- Job: the rear layer of a survey aircraft's firewall. It holds the motor and hands its pull to the nose shell.
- Datum: shaft axis at the plate's front face, which lies on a 9 mm nose plate.
- Shell inside at the datum: 83.5 mm to each side, 43.5 up, 54.2 down. Per mm aft, sides flare 0.086, top rises 0.096, bottom drops 0.69. Top and bottom close in by 3° towards the sides. Corner radii: 12.5 upper, 22.5 lower.
- Motor mount: four M5 screws on an 84 mm circle at 45°, reaching 13 mm aft of the datum.
- Two 6 mm beams arrive from behind, 73.1 mm either side, with tenons 30 mm high centred on the shaft.
- Speed controller behind: body 76 x 38 mm, four 2.9 mm tapping screws on 88 x 24 mm, 7.5 mm deep.
- Three 8 mm plugs, 10 mm apart, pass 38 mm below the shaft.
- Loads: 110 N forward, 5 N m torque.
- 150 a year.

The motor pulls this plate forward, and the shell narrows forward. I bevel the whole edge to the shell's flare, less a 0.15 mm glue line. Along the bottom the edge moves 6.2 mm over the plate's thickness, so the pull wedges the plate in and does not rest on glue alone.

I rout it from 9 mm plywood, front face up, with the bevel cut in level passes. Nine millimetres takes the controller's 7.5 mm screws in 2.1 mm pilot holes. It also lets the M5 screws stand out behind, where T-nuts sit in 6.5 mm holes and are drawn into the wood by the thrust.

The beam mortises are slots 6.2 mm wide whose round ends lie beyond the 30 mm tenons, so nobody has to square the corners. About 7 mm of wood stays outside them. One slot of 34 x 11 mm passes all three plugs, which together measure 28 x 8 mm.

CAD program (CadQuery, mm):

```python
"""Back plate. Bevelled to the flare of the nose, so that thrust wedges it in; it carries the motor's nuts and the controller.
z runs aft from the front face, x to starboard and y up; for routing the plate is turned over, front face up."""

import math
import cadquery as cq

HULL_WALL = 1.5
GLUE = 0.15  # bond line between a skin and what it covers
PLAY = 0.1  # round a tab, pin or tube that is bonded in plywood
STOUT = 6
HEAVY = 9
HULL_FROM = 154
HULL_TO = 1640
WING_X, ROOT_Y, SIDE_ANGLE = 441, 101, 4
SIDE_TAPER = math.tan(math.radians(SIDE_ANGLE))
WIDEST = 385
SIDE_LINE = [(HULL_FROM, 85, 0), (WIDEST, ROOT_Y + (WING_X - WIDEST) * SIDE_TAPER, 55), (HULL_TO, ROOT_Y - (HULL_TO - WING_X) * SIDE_TAPER, 0)]
DECK_LINE = [(HULL_FROM, 45, 0), (436, 72, 40), (530, 102, 50), (660, 98, 60), (840, 80, 60), (HULL_TO, 68, 0)]
BELLY_Z, SKID_Z = -105, -8  # depth of the fuselage
KEEL_LINE = [(HULL_FROM, -56, 0), (225, BELLY_Z, 40), (700, BELLY_Z, 120), (1480, SKID_Z, 50), (HULL_TO, SKID_Z, 0)]
SHOULDER_LINE = [(HULL_FROM, 14, 0), (700, 14, 120), (HULL_TO, 5, 0)]  # radius of the upper corners
CHINE_LINE = [(HULL_FROM, 24, 0), (700, 24, 120), (HULL_TO, 5, 0)]  # radius of the lower corners
CROWN = math.tan(math.radians(3))  # draft of deck and belly from the seam
TRAY_WIDTH = 140
BEAM_TENONS = (30, 12)
BEAM_Y = TRAY_WIDTH / 2 + PLAY + STOUT / 2
MOUNT_CIRCLE = 84
PHASE_SLOT = (34, 11)
PHASE_Z = -38
CONTROLLER_SCREWS = (88, 24)
PILOT = {2.2: 1.6, 2.9: 2.1}
T_NUT = {4: (5.5, 15), 5: (6.5, 17)}


def faired(line, x):
    """The size that a fuselage line has at x."""
    slope = (line[1][1] - line[0][1]) / (line[1][0] - line[0][0])
    size = line[0][1] + slope * (x - line[0][0])
    for (knee, here, blend), (end, there, _) in zip(line[1:], line[2:]):
        turn, past = (there - here) / (end - knee) - slope, x - knee
        size += turn * (max(past, 0) if abs(past) > blend else (past + blend) ** 2 / (4 * blend))
        slope += turn
    return size


def rise(line, x):
    return faired(line, x + 0.5) - faired(line, x - 0.5)


def inset_line(line, x, inset):
    return faired(line, x) + inset * math.hypot(1, rise(line, x))


def station(x, inset=0):
    """Half width, keel, deck and the two corner radii of the fuselage."""
    return (inset_line(SIDE_LINE, x, -inset), inset_line(KEEL_LINE, x, inset), inset_line(DECK_LINE, x, -inset),
            faired(CHINE_LINE, x) - inset, faired(SHOULDER_LINE, x) - inset)


def hull_outline(sizes, z):
    """The whole outline of a station, at height z."""
    half, keel, deck, chine, shoulder = sizes
    low, high = keel + half * CROWN, deck - half * CROWN
    draft = math.atan(CROWN)
    setback = math.tan(math.pi / 4 - draft / 2)  # from a corner to the ends of its arc, per unit of radius
    chine_x = half - chine * setback * math.cos(draft)
    shoulder_x = half - shoulder * setback * math.cos(draft)
    chine_y, shoulder_y = keel + chine_x * CROWN, deck - shoulder_x * CROWN
    side_low, side_high = low + chine * setback, high - shoulder * setback
    return (
        cq.Workplane("XY", origin=(0, 0, z))
        .moveTo(0, keel)
        .lineTo(chine_x, chine_y)
        .tangentArcPoint((half, side_low), relative=False)
        .lineTo(half, side_high)
        .tangentArcPoint((shoulder_x, shoulder_y), relative=False)
        .lineTo(0, deck)
        .lineTo(-shoulder_x, shoulder_y)
        .tangentArcPoint((-half, side_high), relative=False)
        .lineTo(-half, side_low)
        .tangentArcPoint((-chine_x, chine_y), relative=False)
        .close()
        .val()
    )


LINING = HULL_WALL + GLUE  # how far inside the skin a lining lies

outlines = [hull_outline(station(HULL_FROM + z, LINING), z) for z in (0, HEAVY)]
plate = cq.Workplane(obj=cq.Solid.makeLoft(outlines, True))

# The slot for the phase leads, and a mortise for each motor beam
plate = (
    plate
    .pushPoints([(0, PHASE_Z)])
    .slot2D(*PHASE_SLOT)
    .cutBlind(HEAVY)
    .pushPoints([(BEAM_Y, 0), (-BEAM_Y, 0)])
    .slot2D(BEAM_TENONS[0] + STOUT + 2 * PLAY, STOUT + 2 * PLAY, 90)
    .cutBlind(HEAVY)
)

# Four motor nuts on a circle, at 45 degrees, and the controller's screws
plate = (
    plate
    .rarray(MOUNT_CIRCLE / math.sqrt(2), MOUNT_CIRCLE / math.sqrt(2), 2, 2)
    .circle(T_NUT[5][0] / 2)
    .cutBlind(HEAVY)
    .rarray(*CONTROLLER_SCREWS, 2, 2)
    .circle(PILOT[2.9] / 2)
    .cutBlind(HEAVY)
)

result = plate
```
